Above the propellers of a small camera quadcopter sits a plate that keeps flat ceilings off the blades and carries the battery and camera.

Measure from the frame centre, x and y square to its sides. The rotor axes are at (±41.4, ±41.4) mm. Round each, 36.5 mm away, stand three 4.8 mm pillars with M3 threads: one outward, one 90° to either side. Screws with 5.7 mm heads come from above. In plan, stay 1.4 mm clear of the 63.5 mm propellers, and leave the space over them open.

A video board hangs below on M2 screws, in a square of 16, 20 or 25.5 mm with sides along x and y. Accessories need 2.8 mm tie holes on both axes, at 23.7 and 44 mm. A battery lead passes through the centre.

It must take 9.6 N down at the centre, and on the outward half of each propeller's guard a 45 N pinch or 50 N from the side. Weight matters. Yearly need: 200, for dry use.

The pinch decides the material. Between two pillars a ring runs 57.3 mm, so 45 N bends it with 45 × 57.3 / 8 = 322 N mm. In a band 3.8 mm wide and 2 mm thick that is 127 MPa, and about 180 MPa through a screw hole. Phenolic laminate, at an allowed 85 MPa, would fail. FR4 glass-epoxy, at 240 MPa, holds on paper and weighs 17.6 g.

No spokes cross the rings, so each pillar needs its own boss, 6 mm across. This leaves 1.4 mm of wall round the 3.2 mm hole and 1.75 mm to the propeller.

A hub on four struts takes the battery load, and the board holes lie along those struts. The hub's 12 mm bore passes the lead. A web ring and four hollow bridges tie the guard rings together.

The plate is drilled and routed from unclad sheet, with inside corners of 1.1 mm for a 2 mm bit. The screw holes then get a 0.3 mm lead-in.

The part in CadQuery (millimetres):

```python
"""Guard plate."""

from math import acos, cos, degrees, hypot, radians, sin, sqrt
import cadquery as cq

GUARD_T = 2
CORNER_R = 1.1  # inside corners, just over the router bit's radius
ROTORS = 4
DIAGONAL = 45
WHEELBASE = 117
OPENING_D = 67  # the clear circle for a propeller: no boss, standoff or screw head reaches into it
BAND = 3.8
BOSS_D = 6
ROTOR_R = WHEELBASE / 2
POST_R = (OPENING_D + BOSS_D) / 2  # the middle of the band
RING_R = POST_R + BAND / 2
RING_BORE = 2 * POST_R - BAND
POST_ANGLES = (-90, 0, 90)  # from the outward direction
BOSSES = 4
POST_HOLE_D = 3.2  # M3 clearance, ISO 273 fine
HOLE_LEAD = 0.3  # lead-in under the screw head
SIDE_ANGLE = 45  # the middle of a side, from a rotor
BRIDGE_R = RING_BORE / 2
BRIDGE_LEAN = degrees(acos(ROTOR_R * sin(radians(SIDE_ANGLE)) / (RING_R + BRIDGE_R)))
RING_SWEEP = 90 + SIDE_ANGLE - BRIDGE_LEAN  # from the outward direction to where a bridge begins
BRIDGE_SWEEP = RING_SWEEP - SIDE_ANGLE  # from the middle of a bridge to its end
HUB_D = 22
HUB_BORE = 12
STRUT_W = 5.2
WEB_BORE = 43
WEB_D = 51
BOARD_SQUARES = (16, 20, 25.5)  # flight controller and video board patterns
M2_HOLE_D = 2.2  # M2 clearance, ISO 273 fine
EYELET_AT = (23.7, 44)
EYELET_D = 6.6
EYELET_HOLE_D = 2.8


def polar(radius, angle, about=(0, 0)):
    return about[0] + radius * cos(radians(angle)), about[1] + radius * sin(radians(angle))


ROTOR_ANGLES = [DIAGONAL + 360 / ROTORS * k for k in range(ROTORS)]
ROTOR_AXES = [polar(ROTOR_R, a) for a in ROTOR_ANGLES]
BRIDGES = [polar(RING_R + BRIDGE_R, a + RING_SWEEP, axis) for a, axis in zip(ROTOR_ANGLES, ROTOR_AXES)]
POSTS = [polar(POST_R, a + b, axis) for a, axis in zip(ROTOR_ANGLES, ROTOR_AXES) for b in POST_ANGLES]
BOSS_CENTRES = [polar(POST_R, DIAGONAL + 360 / BOSSES * k, axis) for axis in ROTOR_AXES for k in range(BOSSES)]
BOARD_HOLES = [polar(side / sqrt(2), a) for a in ROTOR_ANGLES for side in BOARD_SQUARES]
EYELETS = [polar(r, a + SIDE_ANGLE) for a in ROTOR_ANGLES for r in EYELET_AT]


def sharp_corners(face):
    """The vertices at which an outline turns abruptly."""
    corners = []
    for wire in face.Wires():
        edges = wire.Edges()
        for vertex in wire.Vertices():
            tangents = [
                edge.tangentAt(end)
                for edge in edges
                for end in (0, 1)
                if (edge.positionAt(end) - vertex.Center()).Length < 1e-3
            ]
            if tangents[0].cross(tangents[1]).Length > sin(radians(1)):
                corners.append(vertex)
    return corners


def plate_plan():
    """The routed shape of the plate."""
    bosses = (
        cq.Sketch()
        .push(BOSS_CENTRES)
        .circle(BOSS_D / 2)
        .reset()
        .push(BRIDGES)
        .circle(BRIDGE_R + BAND / 2, mode="s")  # beside a bridge, a boss stands out inward only
        .reset()
    )

    # Outline: four rings, joined by four hollow bridges
    plan = cq.Sketch()
    for a, axis, bridge in zip(ROTOR_ANGLES, ROTOR_AXES, BRIDGES):
        plan = plan.arc(axis, RING_R, a - RING_SWEEP, 2 * RING_SWEEP)
        plan = plan.arc(bridge, BRIDGE_R, a + SIDE_ANGLE + 180 - BRIDGE_SWEEP, 2 * BRIDGE_SWEEP)
    plan = plan.assemble().reset()

    # Windows: all that lies between rings, bridges, web ring, struts and hub
    windows = (
        cq.Sketch()
        .circle(hypot(ROTOR_R, POST_R))
        .push(BRIDGES)
        .circle(BRIDGE_R + BAND, mode="s")
        .reset()
        .circle(WEB_D / 2, mode="s")
        .circle(WEB_BORE / 2)
        .push(ROTOR_AXES)
        .circle(RING_R, mode="s")
        .reset()
    )
    plan = (
        plan.face(windows, mode="s")
        .rect(WEB_D, STRUT_W, DIAGONAL)
        .rect(WEB_D, STRUT_W, DIAGONAL + 90)
        .circle(HUB_D / 2)
        .push(EYELETS)
        .circle(EYELET_D / 2)
        .reset()
        .clean()
    )

    # Standoff bosses and the bores of the rings
    plan = (
        plan.push(ROTOR_AXES)
        .circle(RING_BORE / 2, mode="s")
        .reset()
        .face(bosses)  # with no spokes to carry the standoffs, the bosses reach in as far as the clear circle
        .clean()
    )
    face = plan.reset().faces().val()
    return face.fillet2D(CORNER_R, sharp_corners(face))


plate = cq.Workplane(obj=cq.Solid.extrudeLinear(plate_plan(), cq.Vector(0, 0, GUARD_T)))

result = (
    plate.faces(">Z")
    .workplane(origin=(0, 0, GUARD_T))
    .hole(HUB_BORE)
    .pushPoints(POSTS)
    .cskHole(POST_HOLE_D, POST_HOLE_D + 2 * HOLE_LEAD, 90)
    .pushPoints(BOARD_HOLES)
    .hole(M2_HOLE_D)
    .pushPoints(EYELETS)
    .hole(EYELET_HOLE_D)
)
```
